The drone's backup radio receiver has to stand out in the open, away from the frame and the battery. Please design its support. All places are from the craft's centre, x to the right as seen from the front and y to the rear, in mm.

You can bolt on under the right battery cradle, where three M3 bolts pass down at x = 249 and y = -55, -15 and 40. The receiver weighs 85 g. Its flange has four M3 holes on a 60 × 36 pattern, centred at (372, -98) and turned 45 degrees, and it sits at the height of the cradle's bolting face. Its lead leaves the cradle near y = -48, just below that height, rises, and loops back round (425, -10), about 15 mm above it.

Allow for landings at three times gravity and for constant vibration from the rotors, which turn at up to 4200 rpm. Metal near the aerials should be sparse. 2,000 a year.

Everything lies at one height, so a flat piece is enough: 3 mm 7075 sheet, laser-cut, tumbled and anodised, with no bends.

The load is small. Three times 85 g is 2.5 N, at 123 mm from the bolts, and the outrigger's own 100 g or so add 2.9 N at about 90 mm. Even a single 12 × 3 mm web would see only 32 MPa. Sideways the same load would move that web by only 0.1 mm, so an open truss with little metal will do.

Up and down the flat webs are soft. The four that lead out from the bolts, 40 mm wide in all, give at most 10 N/mm. With the receiver and half its own weight the outrigger then resonates at 44 Hz or less, and the rotors pass that at 2600 rpm or below. So its life under constant vibration is not yet shown. Before series, run the rotors slowly through their whole range and measure the swing at the receiver: 2 mm each way puts about 43 MPa into the webs, and it should stay below that. If it swings further, the front web needs a 10 × 10 mm aluminium angle riveted along its underside and held by the front bolt too, where the bending is greatest; that bolt must then be longer. To resonate above 4200 rpm, or 70 Hz, the outrigger would have to be at least 2.5 times as stiff, and the angle alone may not do that. So repeat the run with the angle on, to the same limit.

Webs 12 mm wide run from the front bolt to the receiver and round its four holes. A 22 mm bar runs under the receiver's inner corner, and 8 mm webs tie the rest together. They leave four-sided openings, so it is the webs' width and their solid joints that keep the frame in shape. From the rear bolt a web goes straight out to x = 455 and a diagonal returns from there to the receiver, passing under the lead's loop. All seven holes are 3.4 mm for M3 bolts.

The part in CadQuery (millimetres):

```python
"""Outrigger. A flat truss beside the right cradle; it holds the backup receiver clear of the frame and the packs."""

from math import atan2, cos, degrees, dist, radians, sin
import cadquery as cq

CLEAR = {3: 3.4, 4: 4.5, 5: 5.5}
FLOOR_T = 3
ANGLE_HOLE = 14
WALL_X = 263
WALL_Y = 80
WALL_BOLTS = (40, 95, 135)
BACKUP_AT = (372, -98)
BACKUP_TURN = 45
BACKUP_PITCH = (60, 36)
OUTRIGGER_NODES, OUTRIGGER_WEBS = ((350, -65), (318, -148), (455, 40), (405, 40), (270, -122)), (8, 12, 22)


def polar(r, angle, side=0):
    """The point r out along a direction, and side to the left of it."""
    c, s = cos(radians(angle)), sin(radians(angle))
    return (r * c - side * s, r * s + side * c)


WALL_FOOT = sorted(s * x for x in WALL_BOLTS for s in (-1, 1))
WALL_HOLES = [(WALL_X - ANGLE_HOLE, WALL_Y + y) for y in WALL_FOOT]
OUTRIGGER_FEET = WALL_HOLES[:3]
CORNERS = ((1, 1), (-1, 1), (-1, -1), (1, -1))
BACKUP_HOLES = [(BACKUP_AT[0] + x, BACKUP_AT[1] + y) for x, y in (polar(x * BACKUP_PITCH[0] / 2, BACKUP_TURN, y * BACKUP_PITCH[1] / 2) for x, y in CORNERS)]

(front, middle, rear), (node, tip, far, post, elbow) = OUTRIGGER_FEET, OUTRIGGER_NODES
between = lambda a, b: ((a[0] + b[0]) / 2, (a[1] + b[1]) / 2)
members = ([(front, elbow), (elbow, between(node, tip)), (middle, between(node, post)), (node, post), (far, BACKUP_HOLES[0])],
           [(front, middle), (front, node), (node, BACKUP_HOLES[0]), (rear, far), *zip(BACKUP_HOLES, BACKUP_HOLES[1:] + BACKUP_HOLES[:1])], [(node, tip)])

truss = cq.Workplane("XY")
for width, pairs in zip(OUTRIGGER_WEBS, members):
    for a, b in pairs:
        angle = degrees(atan2(b[1] - a[1], b[0] - a[0]))
        web = cq.Workplane("XY").center(*between(a, b)).slot2D(dist(a, b) + width, width, angle).extrude(FLOOR_T)
        truss = truss.union(web)

holes = cq.Workplane("XY").pushPoints(OUTRIGGER_FEET + BACKUP_HOLES).circle(CLEAR[3] / 2).extrude(FLOOR_T)
result = truss.cut(holes)
```
